- Covers the driver board at the rear of a lawn mower's wheel motor. IP53, wet grass, up to about 100 °C inside.
- Datum: the rear end of the motor's can; plus is rearward.
- Can: 40 mm outside, ahead of the datum.
- Motor's rear shield: rim 40 mm, from 0 to 3, with a 1 mm O-ring in a 38.7 mm groove centred at 1.45.
- Three standoffs with M2.5 threads end at 16.6, on a 15.5 mm radius at 90, 210 and 330 degrees.
- Their screws have 5 mm pan heads, each with an O-ring beneath that seals its hole.
- Board: 38 mm across, 6 to 7.6. Its tallest parts end below 16.6.
- A cable plug, 13.2 mm wide and 1.6 mm thick, enters sideways at 270 degrees, centred at 8.6. A rubber piece closes the opening afterwards.
- Room: 55 mm across, up to 38.
- Needed: 20,000 a year.

A closed, light cover with a side opening, 20,000 times a year, is a moulding. PA6-GF30 stands the heat and the screws' pressure.

The cap is 43 mm across at its mouth with a 40.4 mm bore, so the wall is 1.3 mm. It reaches 6 mm over the can, which keeps spray off the joint. With 0.6 degrees of draft the bore has closed to 40.24 mm at the O-ring and squeezes the cord by about 0.23 mm. A cone at the mouth leads the ring in without cutting it.

The floor lands on the standoffs at 16.6 mm. It is 1.6 mm thick, with three 2.7 mm holes. The outer corner has a 2.4 mm radius and the inner one 0.8 mm, so the wall keeps its thickness round the bend.

The window is 16 × 5 mm with round ends, enough for the plug to pass. It lies across the draw, so the mould needs one slide.

The model, in build123d:

```python
"""Cap. Its origin is the middle of its mouth, 6 mm ahead of the can's rear end, and z points rearward.

Names that end in _AT count from the gearbox's mounting face, which puts the can's rear end at 117.
"""

from build123d import *

LEAD_IN = 0.3  # chamfers that guide one piece into another
CAN_END_AT = 117
SHIELD_WALL = 3
POST_R = 15.5
POST_TURN = 90
POST_H = 3
SHIELD_END_AT = CAN_END_AT + SHIELD_WALL
BOARD_T = 1.6
STANDOFF_L = 9
SOCKET_H = 2
BOARD_AT = SHIELD_END_AT + POST_H
CAP_D, CAP_AT = 43, 111
CAP_WALL, CAP_BORE, CAP_DRAFT, CAP_EDGE_R, CAP_HOLE_D = 1.6, 40.4, 0.6, 2.4, 2.7
WINDOW_L = 16
WINDOW_W = 5
CAP_FLOOR_AT = BOARD_AT + BOARD_T + STANDOFF_L
WINDOW_AT = BOARD_AT + BOARD_T + SOCKET_H / 2
CAP_L = CAP_FLOOR_AT - CAP_AT


def window_outline(grown, plane):
    with BuildSketch(plane) as slot:
        SlotOverall(WINDOW_L + 2 * grown, WINDOW_W + 2 * grown)
    return slot.sketch


WINDOW_Z = WINDOW_AT - CAP_AT
WINDOW_PLANE = Plane.XZ.shift_origin((0, 0, WINDOW_Z))

with BuildPart() as cap:
    with BuildSketch():
        Circle(CAP_D / 2)
    extrude(amount=CAP_L + CAP_WALL, taper=CAP_DRAFT)
    fillet(cap.edges().sort_by(Axis.Z)[-1], CAP_EDGE_R)
    with BuildSketch():
        Circle(CAP_BORE / 2)
    extrude(amount=CAP_L, taper=CAP_DRAFT, mode=Mode.SUBTRACT)
    fillet(cap.faces().filter_by(Plane.XY).sort_by(Axis.Z)[1].edges(), CAP_EDGE_R - CAP_WALL)
    Cone(CAP_BORE / 2 + LEAD_IN, CAP_BORE / 2 - LEAD_IN, 4 * LEAD_IN, align=(Align.CENTER, Align.CENTER, Align.MIN), mode=Mode.SUBTRACT)  # leads the O-ring in
    with BuildSketch(Plane.XY.offset(CAP_L)):
        with PolarLocations(POST_R, 3, POST_TURN):
            Circle(CAP_HOLE_D / 2)
    extrude(amount=CAP_WALL, mode=Mode.SUBTRACT)
    extrude(window_outline(0, WINDOW_PLANE), CAP_D, mode=Mode.SUBTRACT)

result = cap.part
```
